The door closes the left side of a toy robot's backpack and joins the cells behind it. Datum: x to the left from the toy's middle plane, y to the rear of its axis, z above the floor.

- Opening: y 12.9 to 47, z 63.6 to 96 mm, with the lower rear corner cut off. The wall behind is 1.5 mm thick with its outer face at x = 27.3; the backpack's skin is at x = 30.
- That wall has a slot at y 16.7 to 37.9, z 90.0 to 93.1, and an M2 threaded insert at y 31.2, z 67.2, face at x = 24.2.
- It carries two contact strips, 22.5 x 7.5 x 0.4 mm, each with a 2 mm hole in the middle. One joins (y 22.2, z 72.9) to (27.3, 86.7), the other (41.2, 88.6) to (37.6, 76.1). Their backs lie at x = 28.2.
- Springs push out with 16 N. In an 850 mm fall 69 g of cells strike it.
- Opens only with a tool; no loose fastener. 200,000 a year.

The cells' blow in a fall decides the top edge. Two hooks, 3.8 mm wide and 2 mm thick, go through the slot and slide up 0.9 mm behind the wall. The pull acts 1.35 mm off the middle of a hook's neck, so 60 N on each gives 60 x 1.35 / 2.53 + 60 / 7.6 = 40 MPa, about what ABS bears. The fall itself must be tested.

At the bottom an M2 screw enters the insert. Its waist stays in a web 1.4 mm thick with a 1.6 mm hole, so it hangs in the door when undone. Its head sits in a 4.2 mm well.

The door is ABS, 2.7 mm thick, and follows the backpack's rounded skin. The strips lie in seats 0.9 mm deep, each on a 1.9 mm peg that is melted over it. A long recess outside gives a fingernail hold to draw the door down, and the springs then push it off. The hooks need one side core.

CAD program (build123d, mm):

```python
"""Battery door. With its screw undone, a nail in the long recess draws it down, and the cells' springs lift it off."""

import math
from build123d import *

FINE = 0.7
WALL = 1.8
SMALL_PILOT = 1.6
SMALL_WELL = 4.2
RIM_Z = 63.0


def sin(a):
    return math.sin(math.radians(a))


def cos(a):
    return math.cos(math.radians(a))


def tan(a):
    return math.tan(math.radians(a))


def toward(at, distance, angle):
    return at[0] + distance * cos(angle), at[1] + distance * sin(angle)


def bearing(a, b):
    return math.degrees(math.atan2(b[1] - a[1], b[0] - a[0]))


TORSO_TOP = 96.0
PACK_X, PACK_WALL = 30.0, 1.5
PACK = [(12.9, 63.6, 4.6), (32, 63.6, 8), (47, 69.6, 4.6), (47, TORSO_TOP, 4.6), (12.9, TORSO_TOP, 4.6)]
FRONT_CELL, TOP_CELL, REAR_CELL = (22.2, 72.9), (27.3, 86.65), (37.6, 76.1)  # they slide in end first from the left
RETURN = (41.2, 88.6)  # a sprung contact brings the battery's plus back from the door
BAY_X = PACK_X - WALL
CONTACT_T = 0.4
CONTACT_D = 7.5
CONTACT_PITCH = 15.0
TAB_W = 3.0
TAB_BEND = 4.0
STAKE_D, STAKE_L, STAKE_HEAD = 1.9, 1.1, 2.8  # the pegs that are melted over the contacts
DOOR_X, DOOR_SLIDE, DOOR_WEB = 27.3, 0.9, 1.4  # the door is the backpack's left side; it slides up on two hooks
HOOK_Y, HOOK_W, HOOK_Z = (18.7, 35.9), 3.8, (91.0, 93.0)  # they take the cells' blow in a fall
PACK_SCREW = (31.2, 67.2)
X = Vector(1, 0, 0)
Z = Vector(0, 0, 1)
SIDE = Plane.YZ  # sketches of (y, z), pulled along x
LEG_SIDE = Plane((0, 0, 0), x_dir=(1, 0, 0), z_dir=(0, -1, 0))  # sketches of (x, z)


def rod(d, at, way, length, draft=0.0):
    """A round boss or hole, d across where it starts; it narrows by draft degrees a side."""
    plane = Plane(at, z_dir=way)
    return Solid.make_cone(d / 2, d / 2 - length * tan(draft), length, plane) if draft else Solid.make_cylinder(d / 2, length, plane)


def brick(x0, x1, y0, y1, z0, z1):
    return Solid.make_box(x1 - x0, y1 - y0, z1 - z0, Plane((x0, y0, z0)))


def outline(corners, grow=0.0):
    """A flat face through corners (u, v) or (u, v, radius), moved outward by grow."""
    points = [Vector(*c[:2]) for c in corners]
    if sum(a.cross(b).Z for a, b in zip(points, points[1:] + points[:1])) < 0:
        return outline(corners[::-1], grow)
    turns = []
    for before, at, after, corner in zip(points[-1:] + points, points, points[1:] + points[:1], corners):
        a, b = (at - before).normalized(), (after - at).normalized()
        at = at + (a + b).cross(Z) * (grow / (1 + a.dot(b)))
        radius = corner[2] + math.copysign(1, a.cross(b).Z) * grow if len(corner) > 2 else 0
        half = a.get_angle(b) / 2
        turns.append([at - a * radius * tan(half), at + (b - a).normalized() * radius * (1 / cos(half) - 1), at + b * radius * tan(half)] if radius > 0.05 else [at])
    edges = []
    for turn, following in zip(turns, turns[1:] + turns[:1]):
        edges += [Edge.make_three_point_arc(*turn)] if len(turn) == 3 else []
        edges += [Edge.make_line(turn[-1], following[0])] if (turn[-1] - following[0]).length > 1e-6 else []
    return Face(Wire(edges))


def prism(plane, corners, length, draft=0.0, grow=0.0):
    """The outline drawn out of its plane (backward if length is negative), narrowing by draft."""
    face = outline(corners, grow)
    solid = Solid.extrude_taper(face, Z * abs(length), draft) if draft else Solid.extrude(face, Z * abs(length))
    return (solid.mirror(Plane.XY) if length < 0 else solid).moved(plane.location)


def strap(a, b, width):
    """Corners of a strip with round ends about the points a and b."""
    way = bearing(a, b)
    return [(*toward(at, width / math.sqrt(2), way + turn), width / 2) for at, turn in ((a, 135), (a, 225), (b, -45), (b, 45))]


def across(at, x=0.0):
    """The point at x of an axis that runs sideways through at = (y, z)."""
    return Vector(x, *at)


def backpack(inset=0.0):
    with BuildPart() as pack:
        add(prism(SIDE, PACK, PACK_X - WALL * inset / PACK_WALL, FINE, -inset))
        fillet(pack.faces().sort_by(Axis.X)[-1].edges(), 4 - 1.2 * inset)
    return pack.part


def torso_recesses():
    return [prism(SIDE.offset(PACK_X + 0.5), strap((41.2, 72.6), (41.2, 87.4), 3.2), -1.3, 3)]


def end_contact_plan(*tab):
    """A disc that narrows toward +x, to these corners of one side."""
    r = CONTACT_D / 2
    side = [(-r, -r, r - 0.02), (r * tan(22.5), -r, r - 0.5), *tab]
    return side + [(x, -y, *radius) for x, y, *radius in side[::-1]]


def contact_seat(at, angle, bridge):
    """A contact's outline on a side wall, and the place of its peg."""
    if bridge:
        return strap(at, toward(at, CONTACT_PITCH, angle), CONTACT_D), toward(at, CONTACT_PITCH / 2, angle)
    return [(*toward(toward(at, x, angle), y, angle + 90), *radius) for x, y, *radius in end_contact_plan((TAB_BEND + 2 * CONTACT_T, -TAB_W / 2))], at


def stake(at, x, way, staked):
    """A peg from a contact's seat at x: as moulded, or melted down to a head."""
    if not staked:
        return rod(STAKE_D, across(at, x), way, CONTACT_T + STAKE_L)
    return rod(STAKE_D, across(at, x), way, CONTACT_T) + rod(STAKE_HEAD, across(at, x) + way * CONTACT_T, way, STAKE_L * (STAKE_D / STAKE_HEAD) ** 2)


DOOR_CONTACTS = [(FRONT_CELL, bearing(FRONT_CELL, TOP_CELL), True), (RETURN, bearing(RETURN, REAR_CELL), True)]


def screw_well(at, floor_x, d):
    return rod(d, across(at, floor_x), X, 40 - floor_x, -FINE)


DOOR_SCREW_X = DOOR_X + DOOR_WEB


def door_room():
    return brick(DOOR_X, 40, 12, 50, RIM_Z - 0.5, 97)


staked = True

with BuildPart() as door:
    add(backpack() & door_room())
    # Two hooks, seats for two bridges, and a web that keeps the waisted screw
    (low, high), toe = HOOK_Z, DOOR_X - PACK_WALL - 0.1
    hook = [(DOOR_X, low), (DOOR_X, high), (toe, high), (toe, high + DOOR_SLIDE - 0.3), (toe - 0.3, high + DOOR_SLIDE), (toe - 1.3, high + DOOR_SLIDE), (toe - 1.3, low)]
    add([prism(LEG_SIDE.offset(-y - HOOK_W / 2), hook, HOOK_W) for y in HOOK_Y])
    seats = [contact_seat(*contact) for contact in DOOR_CONTACTS]
    add([prism(SIDE.offset(BAY_X), plan, DOOR_X - BAY_X, grow=0.1) for plan, _ in seats], mode=Mode.SUBTRACT)
    add([*torso_recesses(), screw_well(PACK_SCREW, DOOR_SCREW_X, SMALL_WELL), rod(SMALL_PILOT, across(PACK_SCREW, DOOR_X), X, DOOR_WEB)], mode=Mode.SUBTRACT)
    add([stake(peg, BAY_X, -X, staked) for _, peg in seats])

result = door.part
```
